Each side of a sweeper carries two heavy batteries on its deck, under the seat. Design what keeps them in place there.

Datum: the middle of the pair, on the deck's top face, x forward. A battery is 306 mm long in x, 169 wide and 215 high, and weighs 30 kg. The two stand side by side with 10 mm between them. Two M6 tie rods come up through that gap from the deck, 65 mm ahead of and behind the middle, and pull a clamp down on the batteries.

The part must stop them from sliding when the machine brakes or hits something: take 1 g in any level direction. The batteries are sealed, but the place can get damp. They go in from above, by hand or hoist, so leave them a little play. There are two pairs on a machine, so 200 a year.

The clamp holds the batteries down, so this part only has to fence them in. A shallow tray does that: 1.5 mm DC01, laser-cut, with all four edges folded up 25 mm, and powder coated together with the deck, once it is welded on.

It is 314 × 356 mm outside, which leaves 2.5 mm of play round the pair. At 1 g forward or back the two batteries push with 589 N against one end. Taken at half its height, that is 7.4 N m, and on a fold 347 mm long about 57 MPa, so thicker sheet isn't needed.

The edges alone leave the gap between the batteries open. One that is pushed inward then slides until it meets the bare tie rods, 2 mm away, and chafes on them. So three tabs 20 mm high are folded up there out of the tray's floor: one of 100 mm between the rods stops one battery, and two of 50 mm beyond the rods stop the other. Their faces stand 4.5 mm from the middle, which keeps the batteries 1.5 mm clear of the rods and leaves each 3 mm of play across.

Sideways, each battery thus pushes on a stop of its own, with 294 N. On 100 mm of tab, taken at half its height, that is 2.9 N m and about 78 MPa, where DC01 bears at least 140. Over tabs so low a battery would tip inward at 1 g, with 4.3 N m. The clamp laps 20 mm over each battery and has to press there with about 210 N, which two M6 rods give easily.

Two windows of 236 × 109 mm lie under the batteries. The tray is welded to the deck round their edges, where the seams are out of the way and the outer folds stay clean. The batteries rest on the rims that remain. Two 10 mm holes let the M6 tie rods through with 2 mm to spare all round. The corners are left open, which saves welding and lets water off the tray's floor. The openings that the tabs leave have no seam, so water seeps out of them under the floor. The windows can't drain that way: with a seam all round, each is a basin 1.5 mm deep that holds up to 38 cm³ under its battery. The deck's designer is therefore asked for an 8 mm drain hole inside each window, midway along the tray and 60 mm to either side of its middle. There the holes miss the frame's upright plate, which runs under the middle of the outer window.

The model, in FreeCAD:

```python
"""Battery tray."""

import math
import FreeCAD as App
import Part
from FreeCAD import Vector

SHEET = 1.5
BEND_R = {1.2: 1.5, 1.5: 1.5, 2: 2.5, 2.5: 3, 3: 3.5, 4: 5}  # inside radius by thickness
BATTERY_X = 676
BATTERY_L = 306
BATTERY_W = 169
TRAY_Y = 272
BATTERY_Y = [s * TRAY_Y + k * (BATTERY_W / 2 + 5) for s in (-1, 1) for k in (-1, 1)]
TIE_X = 65
TAB_Y, TAB_H = 4.5, 20  # face of a tab from the middle of the gap, and its height
TABS = [(1, 0, 100), (-1, -105, 50), (-1, 105, 50)]  # side of the battery that it stops, middle and length
Z = Vector(0, 0, 1)
SIDES = (-1, 1)

TIE_RODS = [(BATTERY_X + k * TIE_X, s * TRAY_Y) for s in SIDES for k in SIDES]


def flange(sheet, start, end, thickness, height, relief=None):
    """Folds up the edge from start to end of the sheet, which lies on z = 0 to the left of it."""
    start, end = Vector(*start), Vector(*end)
    length = (end - start).Length
    along = (end - start).normalize()
    inward = Z.cross(along)
    inside = BEND_R[thickness]
    bend = inside + thickness
    relief = relief or 2 * thickness

    def at(x, z, y=0):
        return start + inward * x + Z * z + along * y

    corners = [(-1, -1), (bend + thickness, -1), (bend + thickness, thickness), (-1, thickness), (-1, -1)]
    notch = Part.Face(Part.makePolygon([at(x, z, -relief) for x, z in corners]))
    sheet = sheet.cut(notch.extrude(along * (length + 2 * relief)))

    outer = bend - bend * math.sqrt(0.5)
    inner = bend - inside * math.sqrt(0.5)
    section = Part.Wire([
        Part.makeLine(at(0, height), at(0, bend)),
        Part.Arc(at(0, bend), at(outer, outer), at(bend, 0)).toShape(),
        Part.makeLine(at(bend, 0), at(bend + thickness, 0)),
        Part.makeLine(at(bend + thickness, 0), at(bend + thickness, thickness)),
        Part.makeLine(at(bend + thickness, thickness), at(bend, thickness)),
        Part.Arc(at(bend, thickness), at(inner, inner), at(thickness, bend)).toShape(),
        Part.makeLine(at(thickness, bend), at(thickness, height)),
        Part.makeLine(at(thickness, height), at(0, height)),
    ])
    return sheet.fuse(Part.Face(section).extrude(along * length)).removeSplitter()


def pan(length, width, thickness, height):
    """A sheet with all four edges folded up."""
    x, y, gap = length / 2, width / 2, BEND_R[thickness] + 2 * thickness
    sheet = Part.makeBox(length, width, thickness, Vector(-x, -y, 0))
    for s in SIDES:
        sheet = flange(sheet, (s * (x - gap), s * y, 0), (s * (gap - x), s * y, 0), thickness, height, gap)
        sheet = flange(sheet, (s * x, s * (gap - y), 0), (s * x, s * (y - gap), 0), thickness, height, gap)
    return sheet


def window(sheet, length, width, radius, points):
    """Openings through the sheet."""
    for x, y in points:
        opening = Part.makeBox(length, width, 12, Vector(x - length / 2, y - width / 2, -6))
        upright = [e for e in opening.Edges if abs(e.Vertexes[0].Z - e.Vertexes[-1].Z) > 1]
        sheet = sheet.cut(opening.makeFillet(radius, upright))
    return sheet


tray = pan(BATTERY_L + 8, 2 * BATTERY_W + 18, SHEET, 25)
tray = window(tray, BATTERY_L - 70, BATTERY_W - 60, 15, [(0, y - TRAY_Y) for y in BATTERY_Y[2:]])  # welded to the deck round these
for s, x, length in TABS:  # folded up out of the floor, they keep the batteries off the tie rods
    tray = window(tray, length + 4 * SHEET, TAB_H + 4, 2, [(x, s * (TAB_Y + TAB_H / 2 - 2))])
    tray = flange(tray, (x + s * length / 2, s * TAB_Y, 0), (x - s * length / 2, s * TAB_Y, 0), SHEET, TAB_H)
for x, _ in TIE_RODS[:2]:
    tray = tray.cut(Part.makeCylinder(10 / 2, SHEET, Vector(x - BATTERY_X, 0, 0)))

result = tray.removeSplitter()
Part.show(result)
```
